In a toy's water pump, two rockers move one piston, and this part joins them. The rockers' inner faces stand 22.6 mm apart; each has a seat 5 mm thick with a 3.75 mm round bore, open at its top through a throat 3.0 mm wide. The piston's end face lies 25.4 mm from the seats' axis and has a deep socket for a 3.6 mm peg, and on its way there the part passes a 4.5 mm guide hole. It pushes and pulls with up to 7.5 N while the rockers swing 28 degrees. A child must be able to drop it into the seats without a tool, yet it may not lift out in use, nor may the rockers spread. 100,000 a year.

The throat decides the shape. Where the T-bar sits in the seats it is round at 3.6 mm, but with two flats 2.7 mm apart, parallel to the rod. With the rod upright the bar slips through the 3.0 mm throat. Swung down to its working position it shows its full 3.6 mm and can't come out.

Between the rockers the bar is thicker, about 5.4 mm, and ends 0.15 mm short of each face. Outside them, collars 6.2 mm across stop the rockers from spreading.

Each seat takes half of 7.5 N. At 2.65 mm from the shoulder that is 10 N mm, about 2 MPa in the flatted neck, so ABS will do.

The rod is 4.2 mm across, to slide in the 4.5 mm guide, and ends in a 6 mm long peg for the piston. Pockets in the bar and flutes in the rod keep the plastic thin. The mould parts through both axes, so bar, rod and peg need no slides.

CAD program (CadQuery, mm):

```python
"""Master rod. The T-bar lies on the x axis."""

import math
import cadquery as cq

DRAFT = 0.6
PIN = 3.6
END_PLAY = 0.15
BARREL_PIVOT = (65.5, 71.5)
T_BAR = (6, 77.3)
ROCKER_X = 16.3
ROCKER_LUG_X = 11.3
BORE_END = 4.7
MOUTH = 46.3
T_BAR_FLATS = 2.7
ROD_D = 4.2
ROD_PEG_L = 6
PISTON_L = 19.2
CAP_L = 4
NOZZLE_SHOVE = 0.9
SLAVE_S = 21.5  # where the shoulder of a second piston stands, which the water drives; MASTER_S is that of this rod's piston
MASTER_S = (MOUTH - PISTON_L) + (BORE_END + CAP_L) + NOZZLE_SHOVE - SLAVE_S
MASTER_REACH = math.dist(BARREL_PIVOT, T_BAR)


def lean(length):
    return abs(length) * math.tan(math.radians(DRAFT))


def pocket(width, height, radius, origin, depth):
    """A round-cornered pocket sunk from origin along z by depth, narrowing by the draft."""
    sketch = cq.Sketch().rect(width, height).vertices().fillet(radius)
    return cq.Workplane("XY", origin=origin).placeSketch(sketch).extrude(depth, taper=DRAFT)


length, half = MASTER_REACH - MASTER_S - PISTON_L, ROCKER_LUG_X - END_PLAY
bevel = 0.35
peg_end = length + ROD_PEG_L
peg_r = PIN / 2 - lean(ROD_PEG_L)

rod = (
    cq.Workplane("XY")
    .polyline([
        (0, 0), (ROD_D / 2, 0), (ROD_D / 2, length), (PIN / 2, length),
        (peg_r + lean(bevel), peg_end - bevel), (peg_r - bevel, peg_end), (0, peg_end),
    ])
    .close()
    .revolve(360, (0, 0, 0), (0, 1, 0))
)

flats = (
    cq.Workplane("YZ", origin=(half, 0, 0))
    .pushPoints([(0, face * (T_BAR_FLATS / 2 + 2) / 2) for face in (1, -1)])
    .rect(4, 2 - T_BAR_FLATS / 2)
    .extrude(ROCKER_X + 0.2 - half)
)

t_bar = (
    cq.Workplane("XY")
    .moveTo(0, 0)
    .lineTo(0, 2.7)
    .lineTo(half, 2.7)
    .lineTo(half, PIN / 2)
    .lineTo(ROCKER_X + 0.2, PIN / 2)
    .lineTo(ROCKER_X + 0.2, 3.1)
    .lineTo(17.8, 3.1)
    .lineTo(17.8, 2.1)
    .lineTo(19.2, 2.1)
    .lineTo(19.2, 3.1)
    .lineTo(21 - 0.6, 3.1)
    .tangentArcPoint((0.6, -0.6))
    .lineTo(21, 0)
    .close()
    .revolve(360, (0, 0, 0), (1, 0, 0))
    .cut(flats)
    .mirror("YZ", union=True)
)

web = (
    cq.Workplane("XY", origin=(0, 1.2, 0))
    .rect(2 * (half - 0.1), 3.4)
    .extrude(2.8, both=True, taper=DRAFT)
)

result = t_bar.union(rod).union(web)

for side in (1, -1):
    result = result.cut(
        pocket(1.3, length - 5, 0.5, (0, (length + 2) / 2, side * ROD_D / 2), side * (0.7 - ROD_D / 2))
    )
for x in (-7.5, -2.5, 2.5, 7.5):
    result = result.cut(pocket(3.8, 3, 0.4, (x, 0.2, 3), -4.2))
```
